A microscope probe is lowered 40 mm to its sample on two vertical ball guides, and this part joins guides, probe and drive. The datum is the stage's centre, on the runners' front faces. The runners stand at x = ±16, centred 19.5 mm up, each with four M3 threads, 3 mm deep, 15 mm apart across and 10 mm in height. The probe bolts on in front with two M4 screws at x = ±21, 13.5 mm below the datum. The drive's rod comes from above at x = 0, 5 mm in front of the runners, with an M4 thread 7 mm long; it moves up to 40 N. A 4 mm stop pin, 10 mm up, points to the rear. A fixed bracket 40 mm up must stop the upward travel after 1 mm. Hoses lie 80 mm below the datum. Ten a year.

Guides and probe meet it on two parallel faces, so the carriage is a plain plate, milled from aluminium in two holdings and anodised black. It is 10 mm thick: the rod's axis then runs in the middle, with 3 mm of metal on each side of its M4 thread.

The top edge lies 39 mm up and meets the bracket after 1 mm. The lower edge lies 35 mm down. With the probe lowered by 40 mm it reaches 75 mm, 5 mm above the hoses.

Eight M3 cap screws hold the runners. Their counterbores are 4.5 mm deep, so an 8 mm screw enters the runner by 2.5 mm and cannot touch the bottom of its 3 mm thread. The heads end below the front face. The probe's M4 threads go right through, and the stop pin is pressed in.

CAD program (OpenSCAD, mm):

```openscad
/* Carriage, lying on its rear face. The origin is the datum; y points up in the microscope, z to the front. */

$fn = 96;
eps = 0.01;

PITCH = 0.7;               // M4
TAP_DRILL = 3.3;           // M4
CLEAR = 3.4;               // M3
COUNTERBORE = [6.5, 4.5];  // M3: diameter, depth
DOWEL_D = 4;
PRESS = 0.02;
BASE_T = 100;
FOOT_H = 30;
TRACK = FOOT_H + BASE_T;
BRIDGE_T = 160;
PILLAR_H = 120;
PLATE_Z = TRACK + PILLAR_H + BRIDGE_T / 2;
GRID = 25;
BED = [100, 80, 22];
BED_Z = PLATE_Z - 1.5 * GRID;
RAIL_X = 16;
RUNNER_HOLES = [for (x = [-7.5, 7.5], y = [-5, 5]) [x, y]];
APPROACH = 40;
RETRACT = 1;
RUNNER_Y = (APPROACH - RETRACT) / 2;
STOP_PIN_Y = 10;
CARRIAGE = [62, BED[1] - 2 * RETRACT, 10];
CARRIAGE_TRIM = 4;  // off its lower end, for the feed hoses to pass under
CARRIAGE_R = 2;
CARRIAGE_SCREWS = [for (s = [-1, 1], p = RUNNER_HOLES) [s * RAIL_X + p[0], RUNNER_Y + p[1]]];
PROBE_Z = 256;
PROBE_SCREWS = [[-21, 23], [21, 23]];
CARRIAGE_PROBE_HOLES = [for (p = PROBE_SCREWS) [p[0], PROBE_Z + p[1] - BED_Z]];
THROUGH = CARRIAGE[2] + eps;

// Holes go down from z = 0.
module drilled(points, d, depth) {
    for (p = points)
        translate([p[0], p[1], -depth])
            cylinder(d = d, h = depth + eps);
}

// A blind thread, with the tap drill three pitches deeper.
module tapped(points, m, depth) {
    drilled(points, m, depth);
    drilled(points, TAP_DRILL, depth + 3 * PITCH);
}

module counterbored(points, through) {
    drilled(points, CLEAR, through);
    drilled(points, COUNTERBORE[0], COUNTERBORE[1]);
}

difference() {
    linear_extrude(CARRIAGE[2])
        translate([0, CARRIAGE_TRIM / 2])
            offset(r = CARRIAGE_R) offset(delta = -CARRIAGE_R)
                square([CARRIAGE[0], CARRIAGE[1] - CARRIAGE_TRIM], center = true);

    translate([0, 0, CARRIAGE[2]]) {
        counterbored(CARRIAGE_SCREWS, THROUGH);
        drilled(CARRIAGE_PROBE_HOLES, 4, THROUGH);
        drilled([[0, STOP_PIN_Y]], DOWEL_D - PRESS, THROUGH);
    }

    translate([0, CARRIAGE[1] / 2, CARRIAGE[2] / 2])
        rotate([-90, 0, 0])
            tapped([[0, 0]], 4, 9);
}
```
